On a hand-fed drill, two levers turn the feed shaft through this part, which also carries an adjustable depth dial. In mm forward from its rear face, which runs 0.5 in front of a fixed spring cup, it sits on a 25 shaft that ends at 71, just behind a handwheel, with an 8 x 7 x 28 key centred at 22; the 14 mm levers lie opposite each other, lean 30 degrees toward the operator, and have axes that cross the shaft's at 21, shoulders 31 from that crossing and M12 studs 13 long. The dial has a 62 bore and a web that starts at 5, and must lock at any angle against a ring behind it; one hand may press 150 N at 162 mm radius, with oily fingers, and 200 machines are built a year.

Most of the work here is boring, drilling and tapping, so I turn the hub from free-cutting steel and zinc-plate it against wet hands.

The dial's bore sets the outside at 62 mm. That is also just enough for the levers: each has a 16 mm seat, square to its axis, whose outer edge lies 31 x cos 30° + 8 x sin 30° = 30.8 mm from the centre, so the whole shoulder bears. The studs end just short of the shaft.

A flange 67 mm across and 2.5 mm thick ends at 5 mm from the rear. The dial's web lies on its front and the ring grips its back, so the dial can be set at any angle.

The hand's 150 N x 0.162 m = 24 N m goes through the key. On 20 mm of straight flank, 3 mm high, that is 32 MPa. The keyway is broached right through, and an M6 screw above it presses on the key to keep the hub from creeping along the shaft.

The part in CadQuery (millimetres):

```python
"""Feed hub."""

from math import cos, radians, sin
import cadquery as cq

PLAY = 0.05  # running fits, off the shaft
KEY_W = 8
HUB_KEYWAY_DEPTH = 3.3
FEED_SHAFT_D = 25
HUB_D, HUB_L = 62, 71
HUB_FLANGE_D = 67
HUB_FLANGE_Z = (2.5, 5)
HUB_KEY_Z = 22
LEVER_SEAT = 21
LEVER_RAKE = 30
LEVER_D = 14
LEVER_START = 31


def hub_keyway(d, z0, z1):
    return (
        cq.Workplane("XY", origin=(0, 0, z0))
        .box(d / 2 + HUB_KEYWAY_DEPTH, KEY_W, z1 - z0, centered=(False, True, False))
    )


def lever_place(side):
    """A feed lever's seat, in the hub's frame."""
    way = cq.Vector(0, side * cos(radians(LEVER_RAKE)), sin(radians(LEVER_RAKE)))
    at = cq.Vector(0, 0, LEVER_SEAT) + way * LEVER_START
    return cq.Plane(origin=at, xDir=(1, 0, 0), normal=way)


r, flange_r, (rear, front) = (HUB_D - PLAY) / 2, HUB_FLANGE_D / 2, HUB_FLANGE_Z
hub = (
    cq.Workplane("XZ")
    .polyline([(FEED_SHAFT_D / 2, 0), (r, 0), (r, rear), (flange_r, rear), (flange_r, front), (r, front), (r, HUB_L - 3), (r - 3, HUB_L), (FEED_SHAFT_D / 2, HUB_L)])
    .close()
    .revolve(360, (0, 0, 0), (0, 1, 0))
    .cut(hub_keyway(FEED_SHAFT_D, 0, HUB_L))
)
for place in map(lever_place, (-1, 1)):
    hub = hub.cut(cq.Workplane(place).circle((LEVER_D + 2) / 2).extrude(12))
    hub = hub.cut(cq.Workplane(place).circle(12 / 2).extrude(-(LEVER_START - 8)))
hub = hub.cut(cq.Workplane("YZ", origin=(r, 0, HUB_KEY_Z)).circle(6 / 2).extrude(-(r - 14)))

result = hub
```
